Three leads enter the electrics box of a greenhouse cart through one cut-out, large enough for their plugs. The gap round them must then be closed against drips and dust. Two of these parts, one above and one below the leads, do it together. It must be possible to fit them with the leads already in place.

From the cut-out's middle, seen from outside:
- Cut-out: 136 mm wide, 24 mm high, in a 2 mm wall.
- Leads, in a row at mid-height: 6 mm at -53, 9 mm at -16 and 5 mm at +42.
- Threaded standoffs, 7.1 mm in diameter, at ±50 sideways and 20 above and below. They stand 4 mm proud of the wall inside.
- A flat bar, 160 x 16 mm, is screwed down onto each pair of standoffs.
- The box's rim begins 37 mm above the middle.

200 a year; air up to 40 °C.

Leads that are already in place rule out a closed ring, so the seal is split along their row. Both halves are the same piece, one turned over. Closed-cell foam takes up no water and closes round a lead without a fitted gland. It is cut by laser from 6 mm sheet, with no cutting die to pay for.

Each half is 160 mm wide, so it laps the cut-out by 12 mm at each end, and reaches 30 mm from the middle, 18 mm past the edge. The bar stops on the 4 mm standoffs and so squeezes the foam by a third, however hard the screws are turned. But straight bars press only above and below the cut-out: at each end 24 mm of foam between them merely lies against the wall, and drips can creep behind it. The bar's designer is therefore asked for a leg at both ends of each bar, 12 mm wide and reaching 11.5 mm toward the row of leads, to press the foam there too. The box's rear wall uses the same straight bar, but there a leg would strike a lead, so the two front bars become a piece of their own. Until they have their legs, the seal isn't tight at its ends.

Half-round notches hold the three leads. Notches just as wide as the leads wouldn't press on them, and a lead 0.3 mm too thin would leave a gap for drips and dust. So they are 1 mm narrower: 5, 8 and 4 mm. Even that thin lead is then still squeezed by 0.7 mm. The straight edge reaches 0.5 mm past the middle, so the two halves press into each other between the leads. Holes of 7.5 mm drop over the standoffs and hold the half in place while the bar goes on.

The part in CadQuery (millimetres):

```python
"""Front seal, drawn as the upper half. x runs from the box's middle, so the cut-out's middle is at x = 65; y = 0 is its mid-height."""

import cadquery as cq

STANDOFF_HOLE = {3: 4.2, 4: 7.1}  # self-clinching standoffs
SIDES = (-1, 1)
ENTRY_H = 24
FRONT_ENTRY = (65, 136)
SEAL_T, SEAL_LAP, SEAL_H, SEAL_PRESS = 6, 12, 30, 0.5  # each foam half reaches so far past the middle
SEAL_GRIP = 1  # a notch is so much narrower than its lead
CLAMP_W = 16
CLAMP_SCREWS = 100
FRONT_CLAMPS = (FRONT_ENTRY[0],)
CLAMP_Z = (ENTRY_H + CLAMP_W) / 2
FRONT_HOLES = {12: 6, 49: 9, 107: 5}  # x: cable


def clamp_screws(clamps, rows=SIDES):
    """From the height of the cut-out's middle."""
    return [(x + i * CLAMP_SCREWS / 2, j * CLAMP_Z) for j in rows for x in clamps for i in SIDES]


def entry_seal(cut_out, clamps, cables):
    """One half, of closed-cell EPDM foam: the leads are laid in its notches, and a like half closes over them."""
    middle, width = cut_out
    seal = cq.Workplane("XY", origin=(middle, -SEAL_PRESS, 0)).box(
        width + 2 * SEAL_LAP, SEAL_H + SEAL_PRESS, SEAL_T, centered=(True, False, True)
    )
    for x, d in cables.items():
        notch = (
            cq.Workplane("XY", origin=(x, -ENTRY_H / 2, 0))
            .slot2D(ENTRY_H + d - SEAL_GRIP, d - SEAL_GRIP, 90)
            .extrude(SEAL_T, both=True)
        )
        seal = seal.cut(notch)
    return (
        seal.faces(">Z")
        .workplane(origin=(0, 0, 0))
        .pushPoints(clamp_screws(clamps, [1]))
        .hole(STANDOFF_HOLE[4] + 0.4)
    )


def make_front_seal():
    return entry_seal(FRONT_ENTRY, FRONT_CLAMPS, FRONT_HOLES)


result = make_front_seal()
```
